Rails along a welding robot's floor track need shielding at the side from spatter and from feet. This cover closes one metre of one side.

- It lies on the flat outer face of a beam. The datum is that face and the line of its M6 threads, at −450, 0 and +450 mm from the cover's middle.
- Covers follow each other at 1,000 mm pitch and must not touch.
- The moving carriage's edge runs 37 mm inboard of the face, 77 to 97 mm above the screw line. Other equipment on the carriage passes over the cover 132 mm above that line.
- It comes off by hand tools from outside, and has no sharp edges.
- 720 a year.

The cover has to reach above the carriage's edge yet stay under the equipment that passes over it. It rises 123 mm above the screw line, which leaves 9 mm.

It is one piece of 2 mm DC01, laser cut and bent once. The bend turns a 35 mm lip inward, toward the carriage. The lip narrows the gap beside the carriage and stiffens the long free edge. It ends 33 mm inside the beam's face, 4 mm short of the carriage's edge in plan.

The sheet runs 21 mm below the screws. A length of 999 mm leaves 1 mm between neighbours. Three 6.6 mm holes take the M6 screws with some play for lining up. Cut edges are broken by 0.3 mm, brushed by hand. The break takes in the four 2 mm edges across the sheet's corners and, with a hand countersink, the rims of the three holes on both faces. Left square, they would miss the need for no sharp edges.

The model, in CadQuery:

```python
"""Side cover. x runs along the beam from the cover's middle, y outward from the beam's face, and z up from the floor; the screw line lies at z = 171."""

import cadquery as cq

CLEAR = {3: 3.4, 4: 4.5, 5: 5.5, 6: 6.6, 8: 9, 10: 11, 12: 13.5, 16: 17.5}
EDGE_BREAK = 0.3  # on the cut edges of plates and panels that a hand meets

END_TOP = 294
COVER_L, COVER_T, COVER_Z, COVER_LIP, COVER_PITCH, COVER_HOLE_Z = 1000, 2, 150, 35, 450, 171

COVER_HOLES = [k * COVER_PITCH for k in (-1, 0, 1)]
BEND = 2 * COVER_T  # outside radius; the inside radius is COVER_T

# The folded sheet
cover = (
    cq.Workplane("YZ")
    .moveTo(COVER_T, COVER_Z)
    .lineTo(COVER_T, END_TOP - BEND)
    .tangentArcPoint((COVER_T - BEND, END_TOP), relative=False)
    .lineTo(COVER_T - COVER_LIP, END_TOP)
    .lineTo(COVER_T - COVER_LIP, END_TOP - COVER_T)
    .lineTo(COVER_T - BEND, END_TOP - COVER_T)
    .tangentArcPoint((0, END_TOP - BEND), relative=False)
    .lineTo(0, COVER_Z)
    .close()
    .extrude(COVER_L / 2 - 0.5, both=True)
)

# Clearance holes for the M6 screws
cover = (
    cover.copyWorkplane(cq.Workplane("XZ", origin=(0, 0, COVER_HOLE_Z)))
    .pushPoints([(x, 0) for x in COVER_HOLES])
    .circle(CLEAR[6] / 2)
    .cutBlind(-COVER_T)
)

# Break the rims of the holes, then the cut edges of the sheet
cover = cover.edges(cq.selectors.RadiusNthSelector(1)).chamfer(EDGE_BREAK)
cover = cover.faces("<X or >X or <Y or <Z").edges().chamfer(EDGE_BREAK)

result = cover
```
